Between two smooth discs, 120 mm across and spinning at 56,000 rpm (anticlockwise from above) on a 46 mm hub, a still plate must lead gas inward over its top and outward underneath; it comes in two halves, pushed in from the sides, and 4,000 halves are needed a year. From the plate's mid-plane the discs' faces lie at +3.45 and −3.55 mm and stray by up to 0.36 mm. On top of that, the bearings' preload sinks them by up to 0.075 mm, and a burst of gas lifts them by up to 0.2 mm from there, to 0.125 mm above their places. The stack above and below clamps the rim at ±4.5 mm, where a ring with a 133.4 mm bore may reach down to +2.9. The pair stands in a 138 mm bore, which has a stop shoulder at +2.8 over the upper of the pump's two plates for a burst from below; it must let no gas creep round its outside, and is kept from turning by two 2.5 mm pins at 64.3 mm radius in the parting plane.

Gas has to be dragged along both faces, so each carries spiral channels, twelve to the full ring and 2.2 mm deep. They are milled in 6061-T6 plate, with 2 mm corners for the cutter. Both faces look alike from their own side; since the disc below turns the other way when seen from there, the same spiral drives gas outward.

The middle is 6 mm thick, which gives gaps of 0.45 mm to the upper disc and 0.55 mm to the lower, and leaves a 1.6 mm web between the channels. At worst 0.45 − 0.36 − 0.075 = 0.015 mm stays free above the plate in running, and 0.55 − 0.36 − 0.125 = 0.065 mm below it in a burst. Gas passes down through a 54 mm hole round the hub, and round the discs' rims inside a 124 mm wall.

The rim is 9 mm high where it is clamped. A wider band, 137.9 mm across, ends at ±2.7 mm, 0.1 mm under the stop. A groove round it takes a 1.5 mm O-ring, which draws the halves together and seals on the bore with 20% squeeze. Half-round notches fit the pins.

CAD program (CadQuery, mm):

```python
"""Drag stator half. Gas runs inward on top and outward underneath. An O-ring draws the halves together, and shuts the way behind the stack."""

import math

import cadquery as cq

SLIP = 0.05
GLAND = 1.35
DRAG_RING = (133, 1.5)
DRAG_GROOVE_R = 67.8
LOWER_BORE_R = 68
DRAG_BORE_R = 69
DRAG_PITCH = 9
DRAG_HOLE_R = 27
DRAG_WALL_R = 62
GAP_UNDER, GAP_OVER = 0.45, 0.55  # with the bearings' rings level; under preload the rotor sinks by half their axial play
DISC_T = 2
SPIRALS, SPIRAL_R, SPIRAL_OFFSET = 12, 44, 21  # each rib is an arc about a point off the axis
SPIRAL_RIB, SPIRAL_DEPTH, SPIRAL_CORNER = 2, 2.2, 2
DOWEL_R = 64.3
DOWEL_D = 2.5
SPLIT = 0.2
SKIRT_T = 1.3
REBATE_H = 1.8
DRAG_T = DRAG_PITCH - DISC_T - GAP_UNDER - GAP_OVER

SPIGOT_R = DRAG_BORE_R - SLIP


def spiral_channel():
    """The room between two ribs; it winds inward in the way the rotor turns."""
    top = cq.Workplane("XY", origin=(0, 0, DRAG_T / 2))
    step = math.radians(360 / SPIRALS)
    next_rib = (SPIRAL_OFFSET * math.cos(step), SPIRAL_OFFSET * math.sin(step))
    return (
        top.moveTo(*next_rib).circle(SPIRAL_R - SPIRAL_RIB / 2).extrude(-SPIRAL_DEPTH)
        .cut(top.moveTo(SPIRAL_OFFSET, 0).circle(SPIRAL_R + SPIRAL_RIB / 2).extrude(-SPIRAL_DEPTH))
        .intersect(top.circle(DRAG_WALL_R).extrude(-SPIRAL_DEPTH))
        .edges("|Z").edges("not <X").fillet(SPIRAL_CORNER)
    )


def spigot_r(bore):
    return bore - SKIRT_T - SLIP


cord = DRAG_RING[1]
skirt_r = spigot_r(LOWER_BORE_R)
rebate_z = DRAG_PITCH / 2 - REBATE_H
groove_z = GLAND * cord / 2

# half a turn, from +Y through +X to -Y
stator = (
    cq.Workplane("YZ")
    .polyline([
        (DRAG_HOLE_R, -DRAG_T / 2),
        (DRAG_WALL_R, -DRAG_T / 2),
        (DRAG_WALL_R, -DRAG_PITCH / 2),
        (skirt_r, -DRAG_PITCH / 2),
        (skirt_r, -rebate_z),
        (SPIGOT_R, -rebate_z),
        (SPIGOT_R, -groove_z),
        (DRAG_GROOVE_R, -groove_z),
        (DRAG_GROOVE_R, groove_z),
        (SPIGOT_R, groove_z),
        (SPIGOT_R, rebate_z),
        (skirt_r, rebate_z),
        (skirt_r, DRAG_PITCH / 2),
        (DRAG_WALL_R, DRAG_PITCH / 2),
        (DRAG_WALL_R, DRAG_T / 2),
        (DRAG_HOLE_R, DRAG_T / 2),
    ])
    .close()
    .revolve(180, (0, 0, 0), (0, -1, 0))
)

upper = spiral_channel()
lower = upper.rotate((0, 0, 0), (1, 0, 0), 180)
for i in range(SPIRALS):
    for channel in (upper, lower):
        stator = stator.cut(channel.rotate((0, 0, 0), (0, 0, 1), i * 360 / SPIRALS))

dowels = (
    cq.Workplane("XY")
    .pushPoints([(0, DOWEL_R), (0, -DOWEL_R)])
    .circle((DOWEL_D + SPLIT) / 2)
    .extrude(DRAG_PITCH, both=True)
)

result = stator.cut(dowels)
```
